- Joins the barrel that holds a 500 °C soldering iron to the arm that sets its lean. Little heat may pass, as ball bushes lie beyond the arm.
- Datum: the iron's axis; right and forward in mm, heights from the middle of the joint.
- Barrel: aluminium, 30 in diameter, with a flat facing right, 14 from the axis. The flat is 10.8 wide and 30.2 high, with a shoulder at each end.
- Arm: aluminium, 30 high. Its seat faces forward, 15.5 in front of the axis, and runs from 22 to 32 right, where a 1.5 high shoulder ends it.
- Room: a bar's end stands 23 right of the axis, up to 9 in front of it and behind.
- Load: 10 N upward at the tip, on the iron's axis.
- 300 a year, among flux fumes.

The two seats stand at right angles, so the bracket is an L, laser cut from 3.04 mm stainless 304, bent once and tumbled.

The material is chosen for heat. Between barrel and arm lie about 16 mm of free sheet with a section of 30 x 3.04 = 91 mm². In stainless that resists with 0.016 / (16 x 0.000091) = 11 K/W; in aluminium it would be about 1 K/W, and the bushes would warm with the barrel.

Strength is no issue. The load acts 17 mm behind the front leg and twists it with 170 N mm, which gives about 170 / (30 x 3.04² / 3) = 2 N/mm².

At 30 mm high the bracket fits between the flat's shoulders with 0.1 mm at each end, and its front leg butts against the arm's shoulder. The arm's shoulder squares its joint before it is tightened. On the narrow flat the play still allows 0.2 / 10.8 = 1°, or about 2 mm at the tip, 126 mm lower, so the bracket is held against one of the flat's shoulders while its screws are tightened. Each leg has three 3.4 mm holes for M3 screws, 9.5 mm apart. The inner bend radius equals the thickness.

The part in build123d (millimetres):

```python
"""Barrel bracket. Stainless steel, which keeps the iron's heat from the ball bushes.
The iron's axis lies at x = -57, y = 0, and the middle of the joint at z = -80; right is +x, forward is -y."""

from build123d import *

THICK = 3.04
CLEARANCE = {2: 2.4, 3: 3.4, 4: 4.5, 5: 5.5, 6: 6.6, 8: 9}
BAR_D = 18
PIVOT = (-7, -80)
ARM_R = 15
ARM_T = 8
ARC_R = 9.5
ARM_LAP_X = (-35, -25)
ARM_REBATE = 1.5
BRACKET_BACK = 6
BRACKET_T = THICK
IRON_X = -57
BARREL_FLAT = 14
TURNS = {"+Z": Rot(0, 0, 0), "-Z": Rot(180, 0, 0), "-Y": Rot(90, 0, 0), "+Y": Rot(-90, 0, 0), "+X": Rot(0, 90, 0), "-X": Rot(0, -90, 0)}


def spot(way, level, point):
    """A place on the face that looks along way; point gives the other two coordinates in the order x, y, z."""
    at = list(point)
    at.insert("XYZ".index(way[1]), level)
    return Pos(*at) * TURNS[way]


def spots(way, level, points):
    return [spot(way, level, point) for point in points]


def grid(us, vs):
    return [(u, v) for u in us for v in vs]


def row(count, pitch, middle=0):
    return [middle + (k - (count - 1) / 2) * pitch for k in range(count)]


def within(frames, places):
    return [frame * place for frame in frames for place in places]


ARM_LAP_Y = -BAR_D / 2 - ARM_T + ARM_REBATE
ARM_SCREWS = spots("-Y", ARM_LAP_Y - BRACKET_T, grid([sum(ARM_LAP_X) / 2], row(3, ARC_R, PIVOT[1])))
BARREL_SCREWS = spots("+X", IRON_X + BARREL_FLAT + BRACKET_T, grid([0], row(3, ARC_R, PIVOT[1])))
BELOW = (Align.CENTER, Align.CENTER, Align.MAX)
CUT = Mode.SUBTRACT


def drill(places, d, depth, start=0):
    """Holes down from each place, beginning start below it."""
    with Locations(*within(places, [Pos(0, 0, -start)])):
        Cylinder(d / 2, depth, align=BELOW, mode=CUT)


def clear(places, thread, depth):
    drill(places, CLEARANCE[thread], depth)


def round_off(sketch, points, radius):
    """Rounds the sketch's corners that lie nearest these points."""
    fillet([sketch.vertices().sort_by_distance((*p, 0))[0] for p in points], radius)


def inset(points, by):
    """The open line that runs parallel to points, on their left."""
    line = [Vector(*p) for p in points]
    normals = [Vector(a.Y - b.Y, b.X - a.X).normalized() for a, b in zip(line, line[1:])]
    moved = [p + (m + n) * (by / (1 + m.dot(n))) for p, m, n in zip(line, [normals[0], *normals], [*normals, normals[-1]])]
    return [(p.X, p.Y) for p in moved]


def folded(plane, outside, t, bend=None):
    """Section of a sheet whose outside turns left at each point; the inner radius is one thickness unless bend gives it."""
    inside, bend = inset(outside, t), bend or t
    with BuildSketch(plane) as section:
        Polygon(*outside, *reversed(inside), align=None)
        for line, radius in ((inside, bend), (outside, bend + t)):
            round_off(section, line[1:-1], radius)
    return section.sketch


foot, front = IRON_X + BARREL_FLAT, ARM_LAP_Y - BRACKET_T
with BuildPart() as part:
    extrude(folded(Plane.XY.offset(PIVOT[1]), [(foot, BRACKET_BACK), (foot, front), (ARM_LAP_X[1], front)], BRACKET_T), ARM_R, both=True)
    clear(ARM_SCREWS + BARREL_SCREWS, 3, BRACKET_T)

result = part.part
```
